The left arm of an orangutan toy covers and carries the gears that drive its hand wheel, and they should stay visible. Datum: shoulder axis at the body's side; x rearward, y up, z outward, in mm.

The body has two pegs, 2.5 thick and 5 long, at 3/6.9 and 7.1/2.6. Three pins are to be held:
- Ø2 at -5.3/-9.6, reaching z 11.3; its other end is pressed into the body
- Ø3 at -10.2/-21.7, reaching z 9.9
- Ø2 at -13.3/-34.3, reaching z 6.9

On the first two run gears Ø14 whose hubs end at z 4.8; on the third a wheel with gear Ø14 whose hub ends at z 2.4. A gear Ø10 turns at 0/0, up to z 5.7. All gears start at z 0.4.

The floor is at y -49.8, and the arm may reach z 16. The wheel pushes up with 10 N at z -5. Moulds open straight. 100,000 a year.

I make the arm a pillow-shaped dish, open toward the body, in clear ABS with a 1.3 mm wall. It is 11.4 mm deep, which covers the gears and takes the longest pin. Everything inside stands along z, so the mould opens straight.

Each pin gets a boss 4.8 mm across. The first two end at z 5.0 and the third at z 2.6, so each hub clears its boss by 0.2 mm. The seats are close to the pin's size, since their walls carry the load; three crush ribs only keep the pin from sliding out. Holes of 1.5 mm through the skin let the two lower pins be pushed out again.

The wheel's 10 N acts at most 15 mm from its boss's root: 150 N mm on a 5 mm section is about 12 MPa.

The body's pegs enter two sockets of 4.4 mm. A web ties them to each other and to the arm's wall. The first pin, which the body holds too, is the arm's third hold: it helps the pegs to keep the wheel's push from turning the arm.

CAD program (build123d, mm):

```python
"""Left arm."""

import functools
import math
from build123d import *

def polar(length, angle):
    return Vector(length, 0).rotate(Axis.Z, angle)


WALL, RIB, DRAFT, LEAST_DRAFT = 1.3, 1.0, 1.0, 0.6
LEAD_IN, END_FLOAT = 0.3, 0.2
PEG_D = 1.9
LIMB_PEG_D = 2.5
LIMB_SOCKET_D = 4.4
PLAY, CRUSH, CRUSH_ANGLE, CRUSH_RAMP = 0.1, 0.05, 60, 0.7
PIN_D = 2.0
PIN_PLAY = 0.02
MODULE = 0.5
SHOULDER_FORM = (18, 0, 1, 1.25)
ARM_FORM = (26, 0, 1, 1.25)
ARM_FACE = 1.8
HUB_HEIGHT = 4.4
IDLER_JOURNAL = 3


def centres(a, b):
    return MODULE * (a[0] + b[0]) / 2


ARM_ANGLES = (241, 248, 256)
UPPER_IDLER = polar(centres(SHOULDER_FORM, ARM_FORM), ARM_ANGLES[0])
LOWER_IDLER = UPPER_IDLER + polar(centres(ARM_FORM, ARM_FORM), ARM_ANGLES[1])
HAND = LOWER_IDLER + polar(centres(ARM_FORM, ARM_FORM), ARM_ANGLES[2])
TORSO_HALF = 21.2
LIMB_OUT = 32.6
LIMB_FULLNESS = 2.6
ARM = ((3.8, 11.4), (-0.9, 10.2), (-6, 6.2), (-11.2, 0.5), (-16.5, -6.6), (-21, -15.1), (-24.6, -24.3), (-25.8, -31.5), (-24.4, -38), (-20.4, -42.9),
       (-14, -44.8), (-7.5, -43.5), (-3.2, -40.2), (-1.2, -35.6), (-0.3, -27.9), (0.8, -20), (3.1, -12.6), (6.6, -6.2), (10.2, -1.2), (11.6, 3.4), (10.5, 7.4), (7.7, 10.2))
ARM_DISH = (ARM, ((-13.4, -34), (-9, -15.5), (3, 3)), 0.42, LIMB_OUT - TORSO_HALF)
ARM_SOCKETS = [(3, 6.9), (7.1, 2.6)]
ARM_WEBS = [(ARM_SOCKETS[1], 134), (ARM_SOCKETS[1], -46)]
LIMB_BOSS_D, PIN_VENT = 4.8, 1.5
ARM_GEAR_LEVEL = TORSO_HALF + 2 * END_FLOAT
ARM_BOSS_TIP = ARM_GEAR_LEVEL + HUB_HEIGHT + END_FLOAT
SHOE_WIDTH = 5.4
HAND_OUT = 16.2
SPIGOT_ROOT = ARM_GEAR_LEVEL - HAND_OUT
SPIGOT_TIP = SPIGOT_ROOT + ARM_FACE + END_FLOAT
WHEEL_PIN_LENGTH = 15
IDLER_PIN_LENGTH = 9.7
WHEEL_PIN_HEAD = -SHOE_WIDTH / 2 - 2 * END_FLOAT
IDLER_PIN_HEAD = ARM_GEAR_LEVEL - END_FLOAT


def slope(angle):
    return math.tan(math.radians(angle))


def turned(*profile):
    """A solid about Z from (radius, z) points that run from one end to the other."""
    with BuildPart() as part:
        with BuildSketch(Plane.XZ):
            Polygon((0, profile[0][1]), *profile, (0, profile[-1][1]), align=None)
        revolve(axis=Axis.Z)
    return part.part


def post(d, tip, root):
    """A round boss, d across at its tip, with draft."""
    return turned((d / 2, tip), (d / 2 + abs(root - tip) * slope(DRAFT), root))


def ribbed(hole, crests, mouth, floor):
    """A hole with V-shaped crush ribs along it, each with a ramp at the mouth. A crest is a place whose X points into the wall."""
    foot = 0.6
    with BuildPart() as rib:
        with BuildSketch(Plane.XY.offset(mouth)):
            Polygon((0, 0), *((foot, side * foot * slope(CRUSH_ANGLE / 2)) for side in (-1, 1)), align=None)
        extrude(amount=floor - mouth)
        way = math.copysign(1, floor - mouth)
        split(bisect_by=Plane((0, 0, mouth + way * CRUSH_RAMP), z_dir=(1, 0, way * slope(30))))
    with BuildPart() as part:
        add(hole)
        add([crest * rib.part for crest in crests], mode=Mode.SUBTRACT)
    return part.part


def three_crests(across, first):
    return [Rot(0, 0, first + 120 * k) * Pos(across / 2 - CRUSH, 0) for k in range(3)]


def socket(mouth, floor, d=PEG_D, first=90):
    """A round seat with draft, whose three straight ribs grip a peg of that size."""
    radius, throat = d / 2 + PLAY, mouth + math.copysign(LEAD_IN, floor - mouth)
    hole = turned((radius + LEAD_IN * slope(30), mouth), (radius, throat), (radius - abs(floor - throat) * slope(DRAFT), floor))
    return ribbed(hole, three_crests(d, first), mouth, floor)


def pin_socket(mouth, floor, d=PIN_D, grip=None):
    """A close seat whose wall carries a smooth pin's load. Three straight ribs hold the pin in: from the mouth on, or only over that grip at the far end."""
    way = math.copysign(1, floor - mouth)
    throat = d / 2 + PIN_PLAY + (abs(floor - mouth) - LEAD_IN) * slope(LEAST_DRAFT)
    hole = turned((throat + LEAD_IN * slope(30), mouth), (throat, mouth + way * LEAD_IN), (d / 2 + PIN_PLAY, floor))
    return ribbed(hole, three_crests(d, 90), floor - way * grip if grip else mouth, floor)


def drawn_in(outline, inset):
    """The points of a limb's rim, moved that far inward."""
    rim = Edge.make_spline(list(outline), periodic=True)
    return [Vector(p) + rim.tangent_at(Vector(p)).rotate(Axis.Z, 90) * inset for p in outline]


@functools.cache
def dish(outline, ridge, ends, depth, inset=0):
    """A limb's pillow-shaped body, or what lies that far inside its skin: the rim shrinks toward a curved ridge as it rises."""
    points, arc = drawn_in(outline, inset), Edge.make_three_point_arc(*ridge)
    steps = [0]
    for a, b in zip(outline, outline[1:] + outline[:1]):
        steps.append(steps[-1] + math.dist(a, b))
    middle, sections = (arc @ 0.5 - arc.arc_center).normalized(), []
    for rise in (0, 0.17, 0.34, 0.5, 0.65, 0.78, 0.88, 0.945, 0.98, 0.997):
        size = (1 - rise ** LIMB_FULLNESS) ** (1 / LIMB_FULLNESS) - 1.5 * rise * (1 - rise) * slope(DRAFT)
        ring = []
        for point in points:
            spoke = point - arc.arc_center
            along = math.degrees(math.atan2(middle.cross(spoke).Z, middle.dot(spoke))) * (1 - ends * (1 - size))
            ring.append(arc.arc_center + middle.rotate(Axis.Z, along) * (arc.radius + size * (spoke.length - arc.radius)) + Vector(0, 0, rise * (depth - inset)))
        sections.append(Wire([Edge.make_spline(ring, periodic=True, parameters=steps)]))
    return Solid.make_loft(sections)


def limb(shape, sockets, webs, bosses):
    """A dish with webbed sockets for the torso's pegs, and a boss for each pin: (place, the pin's size, the boss's tip, the pin's end). Tip and end are counted from the body's middle, which lies TORSO_HALF inward of its side."""
    depth = shape[-1]
    rim = LIMB_OUT - depth
    with BuildPart() as room:
        add(dish(*shape, WALL))
        with Locations(*sockets):
            add(post(LIMB_SOCKET_D, -1, depth), mode=Mode.SUBTRACT)
        with BuildSketch(Plane.XY.offset(2 * LEAD_IN)):
            for at, angle in webs:
                with Locations(at):
                    Rectangle(3 * LIMB_SOCKET_D, RIB - 0.1, rotation=angle, align=(Align.MIN, Align.CENTER))
        extrude(amount=depth, taper=-LEAST_DRAFT, mode=Mode.SUBTRACT)
        for at, _, tip, _ in bosses:
            with Locations(at):
                add(post(LIMB_BOSS_D, tip - rim, depth), mode=Mode.SUBTRACT)
    with BuildPart() as holes:  # cored down to the wall, so that the skin doesn't sink
        with Locations(*sockets):
            add(socket(0, depth, LIMB_PEG_D))
        add(dish(*shape, WALL), mode=Mode.INTERSECT)
    with BuildPart() as part:
        add(dish(*shape))
        add([room.part, holes.part], mode=Mode.SUBTRACT)
        for at, d, tip, end in bosses:
            with Locations(at):
                add(pin_socket(tip - rim, end - rim, d), mode=Mode.SUBTRACT)
                add(post(PIN_VENT, end - rim, depth + 1), mode=Mode.SUBTRACT)  # a pin is pushed out again through this hole
    return part.part


@functools.cache
def make_left_arm():
    return limb(ARM_DISH, ARM_SOCKETS, ARM_WEBS, [
        (UPPER_IDLER, PIN_D, ARM_BOSS_TIP, LIMB_OUT),
        (LOWER_IDLER, IDLER_JOURNAL, ARM_BOSS_TIP, IDLER_PIN_HEAD + IDLER_PIN_LENGTH),
        (HAND, PIN_D, HAND_OUT + SPIGOT_TIP + END_FLOAT, HAND_OUT + WHEEL_PIN_HEAD + WHEEL_PIN_LENGTH)])


result = make_left_arm()
```
